Two concentric springs in a robot's balancer push against this piece, and it pulls on a rod that runs back through them. Two per robot make 300 a year.

Take the rod's end face as z = 0. The rod is 25 mm in diameter, of hardened shafting with a softer core that can be tapped. The springs bear on the piece from below, between 50 and 98 mm in diameter, with up to 7.2 kN, which tends to lift it off the rod. It slides about 200 mm in a greased acetal liner of 100 mm bore and keeps the springs and rod central. At one end of the stroke a fixed face comes down to z = 26. Some condensation must be expected. The piece has to come off for a change of springs, which are then still some 114 mm short of their free length and push with 2.4 kN.

The springs lift this piece off the rod, so whatever holds it carries their full 7.2 kN. One M12 screw into the rod's end does that easily, and comes out for a spring change. A press must hold the piston down before the screw is loosened, and then let it up slowly: the springs still push with 2.4 kN, and go on pushing long after the thread has ended.

The screw could give a preload of some 55 kN, but the bronze can't take it. A 1 mm chamfer on the screw hole, like that on the other edges, would leave the head a seat from 15.5 to 18 mm across, or 66 mm². That would see some 840 MPa, where bronze bears 300 or so. So the chamfer under the head is only 0.3 mm, for a seat of 98 mm², and the screw is tightened to 20 kN only, with about 40 Nm and threadlocker. That puts some 200 MPa on the seat and is still 2.8 times the springs' push.

The fixed face at 26 mm leaves no room for a screw head on top. I make the piston 24 thick and sink the head in a counterbore 22 across and 12 deep, which brings it flush and leaves 2 mm free. The 12 mm under the head sees about 11 MPa in shear.

Outside it measures 99.4, so it has 0.3 mm all round in the liner and covers both springs. Edges have 1 mm chamfers, so they don't shave the plastic.

Phosphor bronze slides well on greased acetal and doesn't rust in condensation, which would turn a steel edge into a file. A plain disc like this is turned from bar.

CAD program (CadQuery, mm):

```python
"""Piston."""

import cadquery as cq

CLEARANCE = {4: 4.5, 6: 6.6, 8: 9, 10: 11, 12: 13.5, 16: 17.5}
COUNTERBORE = {4: 8, 6: 11, 8: 15, 10: 18, 12: 20, 16: 26}

LINER_D = 104
LINER_WALL = 2
PISTON_THICK = 24
PISTON_BOLT = 12  # tightened to 40 Nm only, to spare the bronze under its head
PISTON_GRIP = 12

piston = (
    cq.Workplane("XY")
    .circle((LINER_D - 2 * LINER_WALL - 0.6) / 2)
    .extrude(PISTON_THICK)
    .faces(">Z")
    .workplane()
    .cboreHole(CLEARANCE[PISTON_BOLT], COUNTERBORE[PISTON_BOLT] + 2, PISTON_THICK - PISTON_GRIP)
)

# the small chamfer leaves the head its seat
piston = piston.edges(cq.selectors.RadiusNthSelector(0)).edges(">Z").chamfer(0.3)
piston = piston.faces("<Z or >Z").edges().chamfer(1)

result = piston
```
